Cover for the visible end of the wrist pivot on a palletizing robot.

- The pivot pin ends in a round steel flange, 116 mm in diameter, that stands 14.5 mm proud of a cast boss about 148 mm across.
- The flange's face holds six sunk M8 screws and an M12 puller thread. They must be reachable for service, so the cover comes off now and then.
- No holes may be added to pin or boss for it.
- It must stay on while the arm swings and stops hard, and keep dust off the screws.
- It hangs at the end of the arm, where extra weight costs payload.
- We need 150 each year.

With no holes allowed, the pin itself has to hold the cover. I make a cup that slides over its 116 mm flange, with a bore of 116.4 mm, and is held by one screw.

A press fit would save the screw, but then the cap couldn't be taken off for service. With a bore 0.09 mm smaller than the flange, it presses at about 12 MPa on 12.5 mm of the flange's rim, so the cap slides only at 12 × π × 116 × 12.5 × 0.15 = 8,200 N, and a blade would crush the edges of cap and boss first. So an M12 x 30 screw with a ribbed washer goes through a 13.5 mm hole in the middle of the floor, and holds the cap by the pin's own puller thread, which is central and 20 mm deep. Tighten it to 10 N m only, because the floor is hollow beneath. That still clamps the 0.8 kg cap with about 10 / (0.2 × 0.012) = 4,200 N, so it stays on when the arm stops hard.

The bore's floor lies 18 mm deep. The flange stands 14.5 mm proud, so the cap seats on the boss with 3.5 mm to spare above the screws.

At 150 mm across, it covers the boss's face. A 1.5 mm bevel round the lower rim lets a blade in to lift it off once that screw is out, and a 1 mm lead in the bore starts it straight.

Aluminium keeps the weight down. Turning from bar holds the bore closely enough for the sliding fit and needs no mould. The outside is painted with the bore masked.

CAD program (FreeCAD, mm):

```python
"""Wrist cap."""

import FreeCAD as App
import Part
from FreeCAD import Vector

CAP_PLAY = 0.4  # the cap's bore slides over the pin's flange
FORK_FLANGE_D, FORK_FLANGE_THICK = 116, 14
PRY_EDGE = 1.5
WRIST_HUB = 150
WRIST_CAP = 28
CAP_SCREW_HOLE = 13.5  # for an M12 screw into the pin's puller thread


def turned(profile):
    """A solid of revolution about z from (r, z) corners."""
    points = [Vector(r, 0, z) for r, z in profile]
    face = Part.Face(Part.makePolygon(points + points[:1]))
    return face.revolve(Vector(0, 0, 0), Vector(0, 0, 1), 360)


CAP_INNER = (FORK_FLANGE_D + CAP_PLAY) / 2
WRIST_CAP_CUP = [
    (CAP_SCREW_HOLE / 2, FORK_FLANGE_THICK + 4),
    (CAP_INNER, FORK_FLANGE_THICK + 4),
    (CAP_INNER, 1),
    (CAP_INNER + 1, 0),
    (WRIST_HUB / 2 - PRY_EDGE, 0),
    (WRIST_HUB / 2, PRY_EDGE),
    (WRIST_HUB / 2, WRIST_CAP - 2),
    (WRIST_HUB / 2 - 2, WRIST_CAP),
    (CAP_SCREW_HOLE / 2, WRIST_CAP),
]

result = turned(WRIST_CAP_CUP)
Part.show(result)
```
